- Keeps rain off the charging contacts of a mower's station, and steers the mower's nose between them.
- Datum: ground, middle plane, and the line of two 4.6 mm holes in the tower's top (x = ±70).
- Tower head: top at 196 mm, 2.5 mm thick and open below. At its foot it is 198 mm wide 26 mm ahead of the line, where its hollow front cuts it off, and 176 mm wide 20 mm behind it.
- Shoulder round the head at 110 mm: 211 mm wide 27 mm ahead, 205 mm wide 46 mm behind. The hood's outside should continue it.
- Contacts reach 113 mm ahead of the line, at heights of 176 to 192 mm.
- The nose comes in from the front, 106 mm wide across its contact strips, which reach up to 189 mm. Its cap rises to 196 mm. It may stand at most 7 mm aside.
- Sun, rain, knocks from the mower. 50,000 a year.

Water must run off and never reach the contacts, so the top is slightly domed, 216 mm high in the middle, and has no hole in it. Two bosses inside stand on the tower's top and take 4 mm screws from below. The hood reaches about 134 mm ahead of the screw line, some 20 mm beyond the tips of the contacts.

Behind, it slips over the tower's head and ends 0.6 mm above the shoulder, flush with it within about 1 mm. For that its foot is 212 mm wide at the shoulder's front ends. At 215 mm it would stand 2 mm proud there on each side; at 211 mm it would fall more than 1 mm short of the shoulder beside the screws. In front, the lower edge sweeps up to let the mower in.

The notch in the front edge does the steering. It is 110 mm wide at its top, 200 mm high, and its sides open by 20 degrees going down. At the upper edge of the strips it is about 118 mm wide, so the nose can stand some 6 mm aside.

Over the nose's cap the notch leaves 4 mm. At 197 mm high it would leave only 1 mm; grass or grit under the wheels takes that up, and the cap then wedges under the edge. Above the notch the front wall still hangs 1.5 to 3 mm below the roof's underside, so that water drips off there, ahead of the contacts.

It is ASA with a 2.5 mm wall. The mould parts along the hem, and all sides lean inward going up, so it draws without slides.

The model, in build123d:

```python
"""Station hood. z = 0 is the ground and x = 0 the middle plane; the line of the screws lies at y = 312, and the front looks to -y."""

import math
from functools import cache
from build123d import *

THIN = 2.5
DRAFT = 1
PILOT = 3.3
BOSS = 8
TOWER_SEAM = 110
TOWER_TOP = 196
HOOD_FOOT, HOOD_TOP = ((0, 168), (110, 186), (106.2, 282), (102.6, 357.6), (0, 360)), ((0, 173), (105, 191), (103, 268), (92, 326), (0, 337))
HOOD_CORNERS, HOOD_CROWN, HOOD_CENTRE, HOOD_NOTCH = (400, 42, 200, 9, 400, 9, 200, 42), ((0, 216), (98, 213.2), (200, 191)), 313, (110, 200)
HOOD_HEM = ((150, 184), (208, 182), (252, 170), (278, 146), (283, TOWER_SEAM + 0.6), (380, TOWER_SEAM + 0.6))  # y, z
HOOD_SCREWS = ((70, 312),)
UP = Vector(0, 0, 1)
RIGHT = Vector(1, 0, 0)


def tan(degrees):
    return math.tan(math.radians(degrees))


def both(places):
    """Places on the right, and their mirror images on the left."""
    return [(side * x, *rest) for x, *rest in places for side in (1, -1)]


def whole(half):
    """A closed outline from its right half."""
    return [*half, *((-x, y) for x, y in reversed(half) if x)]


def peg(at, d, length, way=UP, draft=DRAFT):
    """A boss or a core pin: d across at its root, narrowing along way."""
    place = Plane(at, z_dir=way)
    return Solid.make_cone(d / 2, d / 2 - length * tan(draft), length, place) if draft else Solid.make_cylinder(d / 2, length, place)


def rounded(corners, z=0, r=0, inset=0):
    """A level outline through corners (anticlockwise), rounded by r and moved inward by inset."""
    points, radii, ends, edges = [Vector(x, y, z) for x, y in corners], r if isinstance(r, (tuple, list)) else [r] * len(corners), [], []
    for before, p, after, radius in zip(points[-1:] + points, points, points[1:] + points[:1], radii):
        a, b = (p - before).normalized(), (after - p).normalized()
        turn = math.atan2(a.cross(b).Z, a.dot(b))
        p += UP.cross(a + b) * (inset / (1 + a.dot(b)))
        radius = max(radius - math.copysign(1, turn) * inset, 0.4) if radius else 0
        run = radius * math.tan(abs(turn) / 2)
        ends.append((p - a * run, p + (b - a).normalized() * (radius / math.cos(turn / 2) - radius), p + b * run))
    for corner, following in zip(ends, ends[1:] + ends[:1]):
        if (corner[0] - corner[2]).length > 1e-6:
            edges.append(Edge.make_three_point_arc(*corner))
        edges.append(Edge.make_line(corner[2], following[0]))
    return Wire(edges)


def tapered(corners, z0, z1, r=0, draft=DRAFT, inset=0):
    """A drafted extrusion: the outline holds at z0 and narrows toward z1."""
    if not draft:
        return Solid.extrude(Face(rounded(corners, z0, r, inset)), UP * (z1 - z0))
    return Solid.make_loft([rounded(corners, z0, r, inset), rounded(corners, z1, r, inset + abs(z1 - z0) * tan(draft))], True)


def oblong(x, y, wide, long):
    return [(x - wide / 2, y - long / 2), (x + wide / 2, y - long / 2), (x + wide / 2, y + long / 2), (x - wide / 2, y + long / 2)]


def block(x, y, wide, long, z0, z1, r=0, draft=DRAFT):
    return tapered(oblong(x, y, wide, long), z0, z1, r, draft)


def sideways(profile, x0=-300, x1=300, r=0):
    """A side view (y, z; anticlockwise) drawn out along x."""
    return Solid.extrude(Plane.YZ.offset(x0) * Face(rounded(profile, 0, r)), RIGHT * (x1 - x0))


def under_line(line, lift=0, r=0):
    """All that lies under a line of the side view."""
    (first, _), (last, _) = line[0], line[-1]
    return sideways([(first, -60), (last, -60), *((y, z + lift) for y, z in reversed(line))], r=[0, 0, 0, *[r] * (len(line) - 2), 0])


@cache
def hood_body(depth):
    sections = [rounded(whole(half), z, HOOD_CORNERS, depth) for half, z in ((HOOD_FOOT, TOWER_SEAM - 1), (HOOD_TOP, HOOD_CROWN[0][1] + 1))]
    (_, apex), crease, rim = [(r, z - depth) for r, z in HOOD_CROWN]
    section = Wire([Edge.make_tangent_arc((0, 0, apex), RIGHT, (crease[0], 0, crease[1])),
                    *Wire.make_polygon([(crease[0], 0, crease[1]), (rim[0], 0, rim[1]), (rim[0], 0, 50), (0, 0, 50), (0, 0, apex)], False).edges()])
    return Solid.make_loft(sections, True) & Pos(0, HOOD_CENTRE) * Rot(0, 0, 90) * Solid.revolve(Face(section), 360, Axis.Z)


def hood_opening(lift=0):
    return under_line(HOOD_HEM, lift, 14) + block(0, 170, HOOD_NOTCH[0], 60, HOOD_NOTCH[1] + lift, 150, draft=-20)


with BuildPart() as hood:
    add(hood_body(0))
    add(hood_body(THIN), mode=Mode.SUBTRACT)
    add(hood_opening(), mode=Mode.SUBTRACT)
    # bosses
    add([peg((x, y, TOWER_TOP), BOSS - 0.4, 30, draft=-0.5) & hood_body(THIN / 2) for x, y in both(HOOD_SCREWS)])
    add([peg((x, y, TOWER_TOP), PILOT, 16, draft=0.5) for x, y in both(HOOD_SCREWS)], mode=Mode.SUBTRACT)

result = hood.part
```
